Design the bar that ties the two side tubes of a robot's boom together at the front and carries the arm. Distances count from the bar's middle.

- The side tubes are 30 mm round steel, at right angles to the bar and level with it; their axes are 190 mm to each side.
- Plates of 6 mm sit on the bar at 16 mm (lift actuator), 68 mm (arm) and 91 mm (ropes) on each side. They are cut to suit its top, front and back. A 25 mm square tube, 150 mm long, is welded under its middle, 15 mm behind its axis.
- The arm's drive acts on the left. So the left arm plate pushes backward with 2,500 N and twists the bar with 165 N m; the right one does so with 400 N and 27 N m.
- The lift actuator pushes up with 900 N.
- Five a year, for outdoor use.

The plates and the tube below need flat seats on all four sides, and the bar must resist twist, so I take square box tube: 30 × 30 × 2 mm in S235, as high as the side tubes.

The left side tube takes 1,825 N of the arm's push. That gives 1,825 N × 122 mm = 223 N m, or 123 MPa at a section modulus of 1,815 mm³. The lift adds at most 450 N × 174 mm = 78 N m, or 43 MPa. The left end takes about 121 N m of the twist, which makes 121,000 / (2 × 784 × 2) = 39 MPa of shear. Together that is about 180 MPa, against a yield of 235.

The bar is 366 mm long. Both ends are milled hollow to a 15 mm radius, centred 7 mm beyond the end, so they embrace the side tubes and set their spacing for welding.

CAD program (CadQuery, mm):

```python
"""Front bar."""

import cadquery as cq

SIDES = (-1, 1)  # left, right
TUBE_30 = (30, 30, 2)
BOOM_X = 190
BOOM_TUBE = (30, 2)
COPE_30 = 7


def box_tube(section, length):
    """A sawn length of box tube along z, about its middle."""
    w, h, wall = section
    bore = cq.Workplane("XY").box(w - 2 * wall, h - 2 * wall, length).edges("|Z").fillet(wall)
    return cq.Workplane("XY").box(w, h, length).edges("|Z").fillet(2 * wall).cut(bore)


FRONT_BAR_L = 2 * (BOOM_X - COPE_30)
section = TUBE_30
length = FRONT_BAR_L
beyond = COPE_30
ends = SIDES

copes = (
    cq.Workplane("XZ")
    .pushPoints([(0, end * (length / 2 + beyond)) for end in ends])
    .circle(BOOM_TUBE[0] / 2)
    .extrude(section[1], both=True)
)

result = box_tube(section, length).cut(copes)
```
